Floor plate for a six-axis milling robot, bolted to a concrete floor inside a fenced cell. 400 a year.

- The robot stands on four steel pads, 120 × 240 × 40 mm, which are welded on top. Their centres lie 400 mm from the plate's middle, at 45°, 135°, 225° and 315°, with the long side across the radius.
- The robot's feet reach 450 mm out along those diagonals; a socket must come straight down onto every anchor nut.
- M24 floor anchors.
- Robot and tool weigh 1,790 kg. Allow 30 kN m of overturning in any direction and 11 kN m of twist in an emergency stop.
- Floor space: 1.1 × 1.0 m.
- Foam dust and washing water.

The plate has to pass 30 kN m from four pads into the floor. I put two anchors just outside each foot, eight in all, at (±402, ±312) and (±312, ±402) mm. They lie 505 mm out along the diagonals, 55 mm beyond the feet, so a socket passes.

The two anchors at each foot stand 127 mm apart. M24 anchors commonly need 120 to 125 mm, or the concrete can split between them; holes at (±392, ±322) and (±322, ±392) mm would give only 99 mm. From the hole's centre to the plate's edge 33 mm is left, which is room for a 44 mm washer.

In the worst direction each anchor pulls at most about 15 kN. Two of them, 45 mm from the pad's edge, bend a 240 mm strip of plate: 1.35 kN m / 58,000 mm³ = 23 MPa. Plain S235 at 38.1 mm is ample and stays stiff.

The pads' corners reach 410 mm from the middle, so a width of 870 mm leaves 25 mm for the weld. The length is 940 mm. Both fit the floor space.

The outline is plasma-cut with 40 mm corners. The 25 mm anchor holes are drilled. The top needs no machining, because the pads are faced after welding.

CAD program (FreeCAD, mm):

```python
"""Platform."""

import FreeCAD as App
import Part
from FreeCAD import Vector

PLATFORM = (940, 870, 38.1)
CORNER_RADIUS = 40
ANCHOR_PITCH = (804, 624)  # taken both ways: two anchors just outside each foot, 127 apart to spare the concrete
ANCHOR_CLEAR = 25  # M24


def corners(w, h, x=0, y=0):
    return [(x + i * w / 2, y + j * h / 2) for i, j in ((1, -1), (1, 1), (-1, 1), (-1, -1))]


width, depth, thickness = PLATFORM
piece = Part.makeBox(width, depth, thickness, Vector(-width / 2, -depth / 2, 0))
upright = [e for e in piece.Edges if e.BoundBox.ZLength > thickness / 2]
piece = piece.makeFillet(CORNER_RADIUS, upright)

holes = [
    Part.makeCylinder(ANCHOR_CLEAR / 2, thickness + 2, Vector(x, y, -1))
    for x, y in corners(*ANCHOR_PITCH) + corners(*ANCHOR_PITCH[::-1])
]

result = piece.cut(Part.makeCompound(holes))
Part.show(result)
```
